Base of a robot's cargo frame; 2,000 a year. Datum: robot centre, y rearward, mm.
- Rests on four 20 mm posts, M8, at (±120, −92) and (±120, 132).
- Carries four 20 mm square uprights with end threads M6 at (±160, −126) and (±160, 135). Each has a 4.2 mm corner cell 6 inward of its centre in x and y, and must stand square.
- Load: about 450 N. An open door can add 100 N at (411, −217).
- From above: threshold, M4, at (±100, −170) and (0, −195); stop bracket, M4, at (±18, 156).
- Underneath: cover, 4.2 screws through the plate, at (±185, −60) and (±70, 172); sensor brackets, M4, at (±130.6, −116.5) and (±109, −120.4).
- Cables rise at (±165, 55), 24 × 70, and (±48, 164), 18 round.
- Body shell leaves a radius of 227; behind y 181 the rear panel leaves only 218.

The uprights stand 40 to 52 mm outside the posts that hold the plate up, so it works in bending at each corner. I use steel, which is three times as stiff as aluminium at the same thickness, and 3 mm of it. A hand of 100 N on an open door presses far outside the uprights, so with a stiff frame it puts about 130 N on the right front corner (25 + 64 + 42), and about 245 N with a quarter of the 450 N; that corner should be load-tested.

A flat laser-cut disc of 222 mm radius covers all the points. Behind y 157 I cut it straight and leave only a 170 mm tongue for the stop bracket, the cover's rear screws and the two round cable ways. A 170 × 190 mm window in the middle takes out weight where no load passes.

One screw cannot keep an upright from turning, so each gets a 4 mm dowel in its inner corner cell, pressed into a reamed hole. Threshold and stop bracket screw into pressed-in nuts. The light sensor brackets use threads cut in the plate. Zinc plating covers the cut edges.

CAD program (CadQuery, mm):

```python
"""Floor plate."""

import math
import cadquery as cq

CLEAR = {3: 3.4, 3.5: 4, 4: 4.5, 4.2: 4.6, 5: 5.5, 6: 6.6, 8: 9}  # clearance holes
CLINCH_HOLE = {3: 4.2, 4: 5.4, 5: 6.4, 6: 8.7}
DOWEL_D = 4
COLLAR_BOSSES = [(-185, -60), (185, -60), (-70, 172), (70, 172)]
LEVER_HINGE_Y = 158
SLIT_POSTS = [(x, y) for x in (-120, 120) for y in (-92, 132)]
DROP_X = 125
DROP_Y = -148
DROP_SPLAY = 10
DROP_PITCH = 22
DROP_FOOT_Y = 30
FLOOR_T = 3
FLOOR_R = 222
FLOOR_REAR_Y = 190
FLOOR_TONGUE_W = 170
RISERS, RISER_W, RISER_L = [(-165, 55), (165, 55)], 24, 70  # the harness rises beside the bays
FLOOR_WAYS, FLOOR_WAY_D = [(-48, 164), (48, 164)], 18
SILL_SCREWS = [(-100, -170), (0, -195), (100, -170)]
STOP_SCREWS = [(s * 18, LEVER_HINGE_Y - 2) for s in (-1, 1)]
UPRIGHT_W = 20
UPRIGHT_CELL_PITCH = 12
UPRIGHT_X, UPRIGHT_FRONT_Y, UPRIGHT_REAR_Y = 160, -126, 135
UPRIGHTS = [(x, y) for x in (-UPRIGHT_X, UPRIGHT_X) for y in (UPRIGHT_FRONT_Y, UPRIGHT_REAR_Y)]
UPRIGHT_DOWELS = [tuple(v - math.copysign(UPRIGHT_CELL_PITCH / 2, v) for v in centre) for centre in UPRIGHTS]  # each in an upright's inner corner cell
BACK_Y = UPRIGHT_REAR_Y + UPRIGHT_W / 2

DROP_HOLES = [(s * DROP_PITCH / 2, 0) for s in (-1, 1)]
DROP_MOUNTS = [cq.Location((s * DROP_X, DROP_Y, 0), (0, 0, 1), s * DROP_SPLAY) for s in (-1, 1)]
DROP_FEET = [(mount * cq.Location((x, DROP_FOOT_Y, 0))).toTuple()[0][:2] for mount in DROP_MOUNTS for x, _ in DROP_HOLES]


def rounded_plate(width, height, radius, y):
    """A plate of the floor's thickness with rounded corners, centred at y."""
    return (
        cq.Workplane("XY")
        .box(width, height, FLOOR_T, centered=(True, True, False))
        .edges("|Z")
        .fillet(radius)
        .translate((0, y, 0))
    )


rear_cut = cq.Workplane("XY").center(0, BACK_Y + 12 + 50).rect(2 * FLOOR_R, 100).extrude(FLOOR_T)

plate = (
    cq.Workplane("XY")
    .circle(FLOOR_R)
    .extrude(FLOOR_T)
    .cut(rear_cut)
    .union(rounded_plate(FLOOR_TONGUE_W, 60, 6, FLOOR_REAR_Y - 30))
    .cut(rounded_plate(170, 190, 20, 20))
)
plate = plate.pushPoints(RISERS).slot2D(RISER_L, RISER_W, 90).cutThruAll()

for points, d in [
    (FLOOR_WAYS, FLOOR_WAY_D),
    (SLIT_POSTS, CLEAR[8]),
    (UPRIGHTS, CLEAR[6]),
    (UPRIGHT_DOWELS, DOWEL_D),
    (COLLAR_BOSSES, CLEAR[4.2]),
    (SILL_SCREWS + STOP_SCREWS, CLINCH_HOLE[4]),
    (DROP_FEET, 4),
]:
    plate = plate.pushPoints(points).circle(d / 2).cutThruAll()

result = plate
```
